Where a cable hose meets a robot's arm, its end must stay on the joint's axis, so that a swivel gland can turn there while the arm moves. The gland has a Ø44 collar, under it an M36 thread 8 mm long with a 5 mm nut, 42 mm across flats, and its collar should sit 72 mm above the floor of a round pocket in the arm. That floor is flat to a radius of 70 and has two M5 threads on a line 48 mm from the axis, 24 apart. Bolted steel plates stand on it to both sides of these threads and leave a strip 52 mm wide for a foot. A boss of radius 25 with a grease plug fills its middle, and cables turn from the hose into the arm underneath. Allow for 30 N of sideways pull from hose and cables. The hall is dry; each arm has two such places, so 2,000 are made a year.

The gland needs a flat deck on the axis, and the screws stand beside it. A strip with two bends joins them: foot, upright and deck. DC01 sheet bends without cracking and is cheap to cut by laser, and zinc plating protects it.

The gland's thread and nut leave room for 3 mm of sheet, and 2 mm is enough. At 48 mm wide, 30 N at a height of 72 mm stresses the bend at the foot with 30 × 72 / (48 × 2² / 6) = 68 MPa, which mild sheet takes.

The upright stands 30 mm from the axis, outside the boss and clear of the nut's corners at 24. The other three sides stay open for the cables. The eye is 36.5 mm and leaves nearly 6 mm of sheet at each side. The deck's free end is rounded, so cables and hands meet no sharp corner.

The model, in CadQuery:

```python
"""Hose bracket."""

import cadquery as cq

CLEAR = {3: 3.4, 4: 4.5, 5: 5.5, 6: 6.6, 8: 9, 10: 11, 12: 13.5}
GROMMET_HOLE = 36
BRACKET_WIDTH, BRACKET_HIGH, BRACKET_LEG, BRACKET_TOE, BRACKET_THICK, BRACKET_SPOTS = 48, 70, 30, 58, 2, [(48, -12), (48, 12)]
BRACKET_EYE = GROMMET_HOLE + 0.5

t, half, leg, top = BRACKET_THICK, BRACKET_WIDTH / 2, BRACKET_LEG, BRACKET_HIGH

bracket = (
    cq.Workplane("XZ")
    .moveTo(BRACKET_TOE, 0)
    .lineTo(BRACKET_TOE, t)
    .lineTo(leg + 2 * t, t)
    .tangentArcPoint((leg + t, 2 * t), relative=False)
    .lineTo(leg + t, top - t)
    .tangentArcPoint((leg - t, top + t), relative=False)
    .lineTo(-half, top + t)
    .lineTo(-half, top)
    .lineTo(leg - t, top)
    .tangentArcPoint((leg, top - t), relative=False)
    .lineTo(leg, 2 * t)
    .tangentArcPoint((leg + 2 * t, 0), relative=False)
    .close()
    .extrude(half, both=True)
    .edges("|Z")
    .edges("<X")
    .fillet(half - 4)
)

screw_holes = cq.Workplane("XY").pushPoints(BRACKET_SPOTS).circle(CLEAR[5] / 2).extrude(t)
eye = cq.Workplane("XY").workplane(offset=top).circle(BRACKET_EYE / 2).extrude(t)

result = bracket.cut(screw_holes).cut(eye)
```
